This ring joins a pipette's handle to its head, which must turn all round on it against 0.13 N·m of friction and come off for autoclaving at 121 °C. Heights count from the head's top. The head is two shells, closed round the ring, with a lip 2.28 mm thick and a 21.3 mm hole. A 21 × 1.5 mm rubber ring, squeezed to 1.32 mm under the lip, gives the friction. The handle has a 23 × 1 mm internal thread from 7 to 14.5 mm, with a 20 × 1 mm rubber ring squeezed to 0.75 mm at its end. Inside, a sleeve of 19.7 mm diameter comes down from 9 mm and must stop at 2.5 mm; its spring, 16 mm inside and 17.6 mm outside, needs a seat at −3.7 mm. Other moving parts fill a 7.6 mm radius. Below the lip there is room for a 12.5 mm radius, down to −5.3 mm. Loading tips pushes the head up with 50 N. 5,000 a year.

The head has to be held from both sides, so the ring has a groove. A flange of 12.1 mm radius lies below the lip and a 26 mm band above it. The groove is 3.6 mm high: the lip plus the squeezed rubber. The band takes the 50 N of tip loading.

Above the band a 23 mm thread enters the handle for 6.75 mm and presses on the rubber ring at its end. The thread must not loosen as the head turns, so it is tightened to 0.6 N·m, over four times the friction. Two flats on the band, 24 mm apart, take a thin spanner for this.

The bore guides the sleeve and narrows at 2.5 mm to a ledge that stops it. A lip at the foot carries the spring and leaves a 7.8 mm radius open.

PPS with 40% glass stays stiff and keeps its thread at 121 °C. A split mould frees groove and thread, and a core draws up out of the bore.

CAD program (build123d, mm):

```python
"""Neck ring, upright. The head's top, from which the brief counts heights, is at Z = 95."""

from build123d import *

UP = (Align.CENTER, Align.CENTER, Align.MIN)
EJECT = 6.5
HEAD_TOP = 95
SQUEEZED = 0.75
SLEEVE_Z = 104
SLEEVE_R = 9.85
NECK_Z, NECK_FLANGE, SPIGOT_R, NECK_LIP = 90, 1.4, 10.5, 1.3
NECK_R, GRIP_Z = 13, 102
FLOOR_Z, NECK_FLATS = 109.5, 24
NECK_THREAD = 23
NECK_TOP = FLOOR_Z - SQUEEZED


def revolved(*outline):
    """A body of revolution about Z from (radius, z) corners."""
    with BuildPart() as body:
        with BuildSketch(Plane.XZ):
            Polygon(*outline, align=None)
        revolve(axis=Axis.Z)
    return body.part


flange, seat, thread, stop = NECK_Z + NECK_FLANGE, NECK_Z + NECK_LIP, NECK_THREAD / 2, SLEEVE_Z - EJECT
with BuildPart() as part:
    add(revolved((7.8, NECK_Z), (12.1, NECK_Z), (12.1, flange), (SPIGOT_R, flange), (SPIGOT_R, HEAD_TOP), (NECK_R - 0.8, HEAD_TOP), (NECK_R, HEAD_TOP + 3), (NECK_R, GRIP_Z),
                 (thread, GRIP_Z), (thread, NECK_TOP), (SLEEVE_R + 0.24, NECK_TOP), (SLEEVE_R + 0.12, stop), (9.05, stop), (8.95, seat), (7.8, seat)))
    with Locations(*[(side * (NECK_FLATS / 2 + 1), 0, HEAD_TOP - 1) for side in (1, -1)]):  # flats for a thin spanner
        Box(2, NECK_FLATS, NECK_TOP - HEAD_TOP, align=UP, mode=Mode.SUBTRACT)

result = part.part
```
